A spinning-disc sprayer gets its liquid through a shallow channel in a plastic plate. Your part closes the top of that channel. Datum: the disc motor's axis, in the plate's top face.

The channel is 26 × 8 mm with round ends and runs from x = -35 to -9. Round it the plate has a recess 30.8 × 12.8 mm and 1.2 mm deep, with 6.2 mm corner radii, from x = -37.4 to -6.6. Liquid enters from above through a 7.4 mm bore at x = -31, and leaves through the channel's floor at x = -13.2.

Two flat parts press down on the plate: the housing outside, and the motor inside a radius of 18 mm. A 0.6 mm gap between them crosses the channel. Pressure is 0.3 bar. The liquid is water with farm chemicals, oils and solvents. Quantity: 10,000 a year.

A plain ring round the channel would leave it open to the gap between housing and motor. So the gasket is a full roof, with only one hole.

It is 30.4 × 12.4 mm, which leaves 0.2 mm all round in the recess and a 2.2 mm sealing border beside the channel. The hole at x = -31 is 5.5 mm wide, and runs up through a collar that plugs into the 7.4 mm inlet.

The roof is 1.5 mm thick in a 1.2 mm recess. Tightening squeezes the border by 0.3 mm, or a fifth, and then the plate meets the housing solidly. At 0.3 bar the rubber easily spans the 0.6 mm gap.

A flat roof, though, does not seal reliably round the inlet. Only its border is squeezed; over the 8 mm wide channel nothing clamps the rubber to the housing, and liquid can creep over it from the inlet's edge to the gap, 8.7 mm away. So a collar stands 4 mm above the roof and seals inside the housing's bore, before the liquid can reach the roof's top. It needs no support from the channel.

The collar is 7.7 mm wide, 0.3 mm more than the bore, with a wall of 1.1 mm. In rubber with a modulus of 4 MPa, that presses it to the bore with 4 × 0.3 / 7.7 × 1.1 / 3.3 = 0.05 MPa, or 0.5 bar. The liquid inside adds its own pressure, so the contact stays tighter than the liquid's 0.3 bar. The collar's last millimetre is tapered, and finds the bore as the plate is pushed up to the housing; wet it first.

Squeezed in the bore, the collar's hole shrinks from 5.5 to about 5.2 mm, and so narrows the 7.4 mm inlet. At 4 litres a minute the liquid passes it at 3.1 m/s, which costs about 0.06 bar.

NBR stands up to the oils in the spray; strong solvents need a soak test. With its collar the gasket can't be cut from sheet, so it is compression-moulded in one piece, with a pin for the hole.

The model, in build123d:

```python
"""Feed gasket. Roofs the channel, across the seam between housing and motor.

x and y are measured from the motor's axis; z = 0 is the gasket's underside, 1.2 mm below the plate's top face.
A collar on the roof plugs into the housing's inlet bore, and keeps the liquid off the roof's top.
"""

import math
from build123d import *

FEED_X = -31


def tan(degrees):
    return math.tan(math.radians(degrees))


def rect(x0, x1, y0, y1, r=0):
    return [(x0, y0, r), (x1, y0, r), (x1, y1, r), (x0, y1, r)]


def inset(corners, by):
    """The outline that lies so far inside the given one."""
    spots = [Vector(*c[:2]) for c in corners]
    sense = math.copysign(1, sum(a.cross(b).Z for a, b in zip(spots, spots[1:] + spots[:1])))
    moved = []
    for before, here, after, corner in zip(spots[-1:] + spots, spots, spots[1:] + spots[:1], corners):
        a, b = (here - before).normalized(), (after - here).normalized()
        spot = here + Vector(-a.Y - b.Y, a.X + b.X) * (sense * by / (1 + a.dot(b)))
        r = corner[2] if len(corner) > 2 else 0
        moved.append((spot.X, spot.Y, r and max(r - by * math.copysign(1, sense * a.cross(b).Z), 0.3)))
    return moved


def outline(corners, plane=Plane.XY):
    """A sketch through corners (x, y) or (x, y, radius)."""
    spots = [Vector(*c[:2]) for c in corners]
    bends = []
    for before, here, after, corner in zip(spots[-1:] + spots, spots, spots[1:] + spots[:1], corners):
        a, b = (before - here).normalized(), (after - here).normalized()
        r, half = corner[2] if len(corner) > 2 else 0, math.radians(a.get_angle(b)) / 2
        leg = r / math.tan(half)
        bends.append([here + a * leg, here + (a + b).normalized() * (r / math.sin(half) - r), here + b * leg] if r else [here])
    edges = []
    for bend, following in zip(bends, bends[1:] + bends[:1]):
        if len(bend) > 1:
            edges.append(Edge.make_three_point_arc(*bend))
        if (bend[-1] - following[0]).length > 1e-6:
            edges.append(Edge.make_line(bend[-1], following[0]))
    return plane * Face(Wire(edges))


def prism(corners, z0, z1, plane=Plane.XY, mode=Mode.ADD):
    """Extrudes an outline from z0 to z1."""
    return extrude(outline(corners, plane.offset(z0)), z1 - z0, dir=plane.z_dir, mode=mode)


def pegs(spots, d, z0, z1, draft=0, plane=Plane.XY, mode=Mode.ADD):
    """Round bosses or holes of diameter d at z0, narrowing toward z1."""
    high, axis = abs(z1 - z0), plane.z_dir * math.copysign(1, z1 - z0)
    feet = [Plane(plane.from_local_coords((x, y, z0)), plane.x_dir, axis) for x, y in spots]
    solids = [Solid.make_cone(d / 2, d / 2 - high * tan(draft), high, foot) if draft else Solid.make_cylinder(d / 2, high, foot) for foot in feet]
    return Part(solids) if mode == Mode.PRIVATE else add(solids, mode=mode)


FEED_BORE = 7.4
FEED_CHANNEL, FEED_GASKET_T = rect(FEED_X - 4, -9, -4, 4, 3.8), 1.5
FEED_RIM = inset(FEED_CHANNEL, -2.2)
COLLAR_D, COLLAR_BORE = FEED_BORE + 0.3, 5.5  # squeezed in the housing's bore
COLLAR_TAPER, COLLAR_TOP = FEED_GASKET_T + 3, FEED_GASKET_T + 4  # where its lead-in starts and ends

with BuildPart() as part:
    prism(FEED_RIM, 0, FEED_GASKET_T)
    pegs([(FEED_X, 0)], COLLAR_D, 0, COLLAR_TAPER)
    pegs([(FEED_X, 0)], COLLAR_D, COLLAR_TAPER, COLLAR_TOP, 20)
    pegs([(FEED_X, 0)], COLLAR_BORE, 0, COLLAR_TOP, mode=Mode.SUBTRACT)

result = part.part
```
